A border is needed round the lens of a tabletop trainer's display, to hide the lens's cut edge and to shine like metal. The lens is 168.4 x 111.0 mm with bowed sides and 29 mm corners. Measured down from the unit's face, the lens's top lies at 0.3 mm, its seat at 1.8 mm and the ledge round that seat at 2.6 mm. The seat stands 0.15 mm outside the lens all round, and the ledge is at least 3.2 mm wide. Nothing may stand above the face, where hands wipe across it. The unit sells 20,000 a year.

ABS takes chrome plating well, so the border is moulded as its own piece and plated. That keeps the plating off the shell around it.

The section is 2.1 mm wide and 2.6 mm high, which fills the ledge's depth and ends level with the face. The lens's top then lies 0.3 mm lower, so the border takes the knocks first. Its opening clears the seat by 0.15 mm all round. The seat therefore centres it during bonding, and a 0.3 mm gap is left round the lens for cutting tolerance.

The outer top edge is rounded to 1.3 mm, so a hand wiping inward over it meets no corner. The opening's top edge stands 0.3 mm above the lens, where a hand wiping outward would catch a sharp corner. It is therefore rounded to 0.3 mm, which leaves 0.5 mm of the 0.8 mm flat on top. The flat underside is the bonding face and lets the piece be moulded flat.

CAD program (CadQuery, mm):

```python
"""Rim. z = 0 is its underside, on the ledge 2.6 mm below the unit's face; +z points out of the face, and -y to the front."""

import math
import cadquery as cq

LENGTH, WIDTH = 180, 130  # of the housing's outline; BROW draws in its front and rear, and the insets are taken from there
LONG_BOW, SHORT_BOW, CORNER = 450, 300, 35  # radii of the plan
BROW = (4.4, 3)
LEDGE_DEPTH = 2.6
LENS_INSET = 5.8
BRIGHT_INSET = 3.4
LENS_PLAY = 0.3


def plan_corner(half_width, bow, inset):
    """Where a corner's arc leaves the long side, and where it meets the short one."""
    long_centre, short_centre = cq.Vector(0, half_width - bow), cq.Vector(LENGTH / 2 - SHORT_BOW, 0)
    a, b, apart = bow - CORNER, SHORT_BOW - CORNER, (short_centre - long_centre).Length
    along, aim = (a * a - b * b + apart * apart) / (2 * apart), (short_centre - long_centre).normalized()
    corner = long_centre + aim * along + cq.Vector(aim.y, -aim.x) * math.sqrt(a * a - along * along)
    return [corner + (corner - c).normalized() * (CORNER - inset) for c in (long_centre, short_centre)]


def plan(inset, front=0, rear=0):
    """The housing's outline: four bowed sides and four corners. A long side that is drawn in is straighter."""
    halves = [(WIDTH / 2 - brow, LONG_BOW / (1 - brow / 8)) for brow in (rear, front)]
    corners = [plan_corner(*half, inset) for half in halves]
    start = corners[0][0]
    outline = cq.Workplane("XY").moveTo(-start.x, start.y)
    for s, (_, bow), (p, q), (other_p, other_q) in zip((1, -1), halves, corners, corners[::-1]):
        outline = (
            outline.radiusArc((s * p.x, s * p.y), bow - inset)
            .radiusArc((s * q.x, s * q.y), CORNER - inset)
            .radiusArc((s * other_q.x, -s * other_q.y), SHORT_BOW - inset)
            .radiusArc((s * other_p.x, -s * other_p.y), CORNER - inset)
        )
    return outline.close()


rim = plan(BRIGHT_INSET, *BROW).extrude(LEDGE_DEPTH).faces(">Z").edges().fillet(1.3)
rim = rim.cut(plan(LENS_INSET - LENS_PLAY, *BROW).extrude(LEDGE_DEPTH))
opening = rim.faces(">Z").val().innerWires()[0]
rim = rim.newObject(opening.Edges()).fillet(0.3)  # the opening's top edge, down to the lens's top

result = rim
```
